A heat press's pressure screw pushes its hot head down directly, end on plate. This part lets the same screw lift the head. Heights are from the plate's top face, on the screw's axis.

- The screw is 16 mm in diameter and ends in a collar, 22 mm across and 5 mm high, that stands on the plate.
- The plate is steel, 6.35 mm thick, and free for fixings within 50 mm of the axis.
- The screw must turn freely while the head stays still. The head should tilt a little to settle on the work, but not more than 1°.
- Normal lift is a head of about 6 kg. If the head lands on one edge, up to 160 Nm tries to pry the part off.
- Nothing, fixings included, may stand higher than 19 mm.
- The part goes on over the screw's upper end. 2,000 a year.

A round boss with a stepped bore traps the collar. The socket underneath is 23 mm across and 5.3 mm deep, so the collar has 0.3 mm of height to spare. Over its 22 mm that allows 0.8° of tilt. Above it a 16.5 mm bore clears the screw and leaves a lip 7.2 mm thick to lift on.

Prying sets the outside size. Three M5 screws sit on an 18 mm radius in a 48 mm boss. The collar bears on the plate with one edge and lifts the lip with the other, 22 mm away, so it lifts with 160,000 / 22 = 7.3 kN, 11 mm off the axis. If the boss rocks about its far edge, 35 mm from that pull, the farthest screw takes 7.3 × 35 × 42 / (42² + 15² + 15²) = 4.8 kN. That is over the 4.4 kN proof load of a class 4.8 screw, so the screws must be class 8.8, with a proof load of 8.2 kN. The 5.5 mm holes stay 3.7 mm clear of the socket.

The boss is 12.5 mm high, or 16.2 mm with pan heads. All but the three holes is turned work, so I make it from free-cutting 11SMnPb30 bar, drill it and zinc plate it.

CAD program (FreeCAD, mm):

```python
"""Swivel boss."""

import FreeCAD as App
import Part
from FreeCAD import Vector

CLEAR = {3: 3.4, 4: 4.5, 5: 5.5, 6: 6.6, 8: 9}  # ISO 273 clearance holes
BOSS_D, BOSS_H, BOSS_BORE, SOCKET_D, SOCKET_H = 48, 12.5, 16.5, 23, 5.3
BOSS_SCREWS = (18, 60, 360, 3)  # radius, start angle, sweep, count

boss = Part.makeCylinder(BOSS_D / 2, BOSS_H)
top_edges = [e for e in boss.Edges if e.BoundBox.ZMin > BOSS_H / 2]
boss = boss.makeChamfer(1, top_edges)

boss = boss.cut(Part.makeCylinder(BOSS_BORE / 2, BOSS_H))
boss = boss.cut(Part.makeCylinder(SOCKET_D / 2, SOCKET_H))  # traps the screw's collar

radius, start, sweep, count = BOSS_SCREWS
for i in range(count):
    hole = Part.makeCylinder(CLEAR[5] / 2, BOSS_H, Vector(radius, 0, 0))
    hole.rotate(Vector(0, 0, 0), Vector(0, 0, 1), start + i * sweep / count)
    boss = boss.cut(hole)

result = boss
Part.show(result)
```
